A wafer robot's arm folds because a belt runs round a pulley that stays still on the column while the first link turns about it; 200 such pulleys are needed a year. Heights count from the top of the shoulder bearings, whose inner rings (50 to 55.6 mm across) the pulley must clamp; the column's journal inside them ends 0.4 mm lower. A 24 mm neck, 11 mm high, stands in its middle. The column offers four M4 threads on a 37 mm circle at 45°, 135°, 225° and 315°, a 3 mm dowel at 90° and 18.5 mm radius, and a 9 mm passage for lines at 270° and 18 mm radius; 0° is the straight arm's direction. The AT3 belt is 10 mm wide, with its middle at 10.5 mm, and pulls with up to 305 N. It turns a 32-tooth pulley 101.6 mm away at twice the link's angle, and that pulley has a groove on the line of centres when the arm is straight. A switch of 5 mm range, 20.5 mm up and at 25.5 mm radius, must see nothing from 140° to 228°.

Twice the angle on 32 teeth means 64 here, a 60.7 mm rim. The pulley is turned from 7075 and hobbed, and hard anodising protects its teeth.

A 55 mm foot, 5 mm high, presses only on the inner rings. The toothed part above is 12 mm high for the 10 mm belt. Four M4 screws sink 6 mm into the top, so nothing stands in the way of parts above. The dowel, not the screws' clearance, fixes the angle, and with it the arm's straight line.

Holes and track are set 1.4° back from the first groove. The belt's straight run then holds whole teeth when the arm is in line.

The top lies at 17 mm, 3.5 mm under the switch, where it reflects. Over the 88° where the switch must see nothing, a 4 mm deep track puts the floor at 7.5 mm, out of range. It leaves about 1.5 mm of metal behind the tooth roots.

CAD program (build123d, mm):

```python
"""Fixed pulley. The top of the shoulder bearings, from which the brief's heights count, is at z = 16 here.
The x axis runs through the first groove, 1.4° anticlockwise from the straight arm's direction."""

import math
from build123d import *

def polar(r, angle, *z):
    return (r * math.cos(math.radians(angle)), r * math.sin(math.radians(angle)), *z)


def ring(r, count, start=0):
    return [polar(r, start + 360 * k / count) for k in range(count)]


def moved(spots, centre):
    return [(x + centre[0], y + centre[1]) for x, y in spots]


def swung(spots, angle):
    return [moved([polar(x, angle)], polar(y, angle + 90))[0] for x, y in spots]


CLEAR = {2: 2.4, 2.5: 2.9, 3: 3.4, 4: 4.5, 5: 5.5, 6: 6.6}
SINK = {2: 4.2, 2.5: 5.2, 3: 6.2, 4: 8, 5: 9.5, 6: 12}  # counterbores
DOWEL_FREE = 3.05
EDGE = 0.3  # lead-in on turned edges
SHOULDER_BEARING = (50, 66, 8, 55.6)
AT3 = dict(name="AT3", pitch=3, land=0.2, back=0.6, tooth=1.1, root=2.5, tip=1.5, groove=1.15, module=0.9)
FLANK = 20


def pitch_r(teeth, form=AT3):
    return teeth * form["pitch"] / (2 * math.pi)


def tip_d(teeth, form=AT3):
    return round(2 * (pitch_r(teeth, form) - form["land"]), 2)


def hob_shift(teeth, form):
    return round((pitch_r(teeth, form) - form["land"] - form["groove"]) / form["module"] - teeth / 2 + 1.25, 2)


def half_groove(teeth, form, r, widening=0):
    """Half the angle that a hobbed groove spans at radius r."""
    rolling, flank = form["module"] * teeth / 2, math.radians(FLANK)
    involute = lambda angle: math.tan(angle) - angle
    width = form["module"] * (math.pi / 2 - 2 * hob_shift(teeth, form) * math.tan(flank)) + widening
    return width / 2 / rolling - involute(flank) + involute(math.acos(min(rolling * math.cos(flank) / r, 1)))


def hob_widening(teeth, form):
    """How much wider than a gear's the groove is cut: just so far that the belt's tooth goes in and has no play."""
    mouth = tip_d(teeth, form) / 2
    lacks = lambda r, width: (width / 2 / pitch_r(teeth, form) - half_groove(teeth, form, r)) * form["module"] * teeth
    return round(max(lacks(mouth, form["root"]), lacks(mouth - form["tooth"], form["tip"])), 2)


def loop(wheels):
    """Anticlockwise round circles (x, y, r), r negative for one outside the loop: each one's heading in, turn, and the straight run that follows."""
    runs = []
    for (x0, y0, r0), (x1, y1, r1) in zip(wheels, wheels[1:] + wheels[:1]):
        far = math.hypot(x1 - x0, y1 - y0)
        runs.append((math.atan2(y1 - y0, x1 - x0) - math.asin((r1 - r0) / far), math.sqrt(far**2 - (r1 - r0) ** 2)))
    return [(before[0], (after[0] - before[0]) % math.copysign(math.tau, wheel[2]), after[1]) for wheel, before, after in zip(wheels, runs[-1:] + runs, runs)]


LINK = 101.6
LINE_BUSH = (8, 9, 5.5, 13, 0.5)
LINK_TEETH, SPANS = ((64, 32), (44, 44), (21, 42)), (LINK, 2 * LINK, LINK)  # each link's belt, from a pulley on the link before to the housing of the next
ARM_BELT_Z = (39, 13.5, 26.5, 12.5, 12.5)
ARM_BELT_W = (6, 6, 10, 10, 10)
FACES = [(z - w / 2 - 0.5, z + w / 2 + 0.5) for z, w in zip(ARM_BELT_Z, ARM_BELT_W)]  # toothed lengths, belt by belt
FIXED_FACE, FIXED_SINK = (FACES[2][0], FACES[2][1] + 1), 6
NECK_D = 24
FIXED_SCREWS = ring(18.5, 4, 45)
LINE_HOLE = polar(18, 270)
LINE_HOLE_D = LINE_BUSH[1]
FIXED_DOWEL = polar(18.5, 90)
HOME_TRACK_R, HOME_TRACK_W, HOME_TRACK_DEEP, HOME_TRACK = 25.5, 4.5, 4, (140, 88)  # start and sweep; under the switch while the wrist is behind the column


def timing(k):
    """How far a link's near pulley is turned, so that its belt's straight run holds whole teeth when the links are in line."""
    near, far = map(pitch_r, LINK_TEETH[k])
    (_, _, run), (heading, _, _) = loop([(0, 0, near), (SPANS[k], 0, far)])
    lag = run + (math.pi / 2 - heading) * (far - near)
    return round(math.degrees(math.remainder(lag, AT3["pitch"]) / near), 1)


TIMING = [timing(k) for k in range(3)]


def down(spots, z):
    """Places on a face that looks up."""
    return [Pos(x, y, z) for x, y in spots]


def drilled(places, d, depth):
    with Locations(*places):
        Hole(d / 2, depth)


def counterbored(places, d, sink, depth):
    drilled(places, CLEAR[d], depth)
    drilled(places, SINK[d], sink)


def contour(z0, outside, inside=(), edge=EDGE, square=()):
    """Half section (r, z) of a turned piece from steps (diameter, up to z), anticlockwise, with a lead-in on each free edge."""
    steps = lambda rows: [(d / 2, z) for (d, top), low in zip(rows, [z0] + [t for _, t in rows]) for z in (low, top)]
    corners = steps(outside) + steps(inside or [(0, outside[-1][1])])[::-1]
    points = []
    for a, b, c in zip(corners[-1:] + corners, corners, corners[1:] + corners[:1]):
        free = (b[0] - a[0]) * (c[1] - b[1]) - (b[1] - a[1]) * (c[0] - b[0]) > 0 and b[0] > 0 and b not in square
        if free and min(math.dist(a, b), math.dist(b, c)) > 1.5 * edge:
            points += [tuple(v + (w - v) * edge / math.dist(b, end) for v, w in zip(b, end)) for end in (a, c)]
        else:
            points.append(b)
    return points


def section(points):
    with BuildSketch(Plane.XZ) as half:
        Polygon(*points, align=None)
    return half.sketch


def grooves(teeth, z, form=AT3):
    """The hobbed zero-play grooves of a toothed pulley, the first on x."""
    half = lambda r: math.degrees(half_groove(teeth, form, r, hob_widening(teeth, form)))
    tip = tip_d(teeth, form) / 2 + 0.05
    root = tip_d(teeth, form) / 2 - form["groove"]
    with BuildSketch(Plane.XY.offset(z)) as cuts:
        with PolarLocations(0, teeth):
            Polygon(polar(root, half(root)), polar(root, -half(root)), polar(tip, -half(tip)), (tip + 0.5, 0), polar(tip, half(tip)), align=None)
    return cuts.sketch


def arc_slot(r, width, start, sweep, z):
    with BuildSketch(Plane.XY.offset(z)) as slot:
        with BuildLine(mode=Mode.PRIVATE) as middle:
            CenterArc((0, 0), r, start, sweep)
        SlotArc(middle.edge(), width)
    return slot.sketch


PAIR_H = 2 * SHOULDER_BEARING[2]
FIXED_PROFILE = contour(PAIR_H, [(55, FIXED_FACE[0]), (tip_d(LINK_TEETH[0][0]), FIXED_FACE[1])], [(NECK_D, FIXED_FACE[1])])

low, top = FIXED_FACE
timed = lambda spots: down(swung(spots, -TIMING[0]), top)
with BuildPart() as pulley:
    revolve(section(FIXED_PROFILE), axis=Axis.Z)
    counterbored(timed(FIXED_SCREWS), 4, FIXED_SINK, top - PAIR_H)
    drilled(timed([LINE_HOLE]), LINE_HOLE_D, top - PAIR_H)
    drilled(timed([FIXED_DOWEL]), DOWEL_FREE, top - PAIR_H)
    extrude(arc_slot(HOME_TRACK_R, HOME_TRACK_W, HOME_TRACK[0] - TIMING[0], HOME_TRACK[1], top), -HOME_TRACK_DEEP, mode=Mode.SUBTRACT)
    extrude(grooves(LINK_TEETH[0][0], low), top - low, mode=Mode.SUBTRACT)

result = pulley.part
```
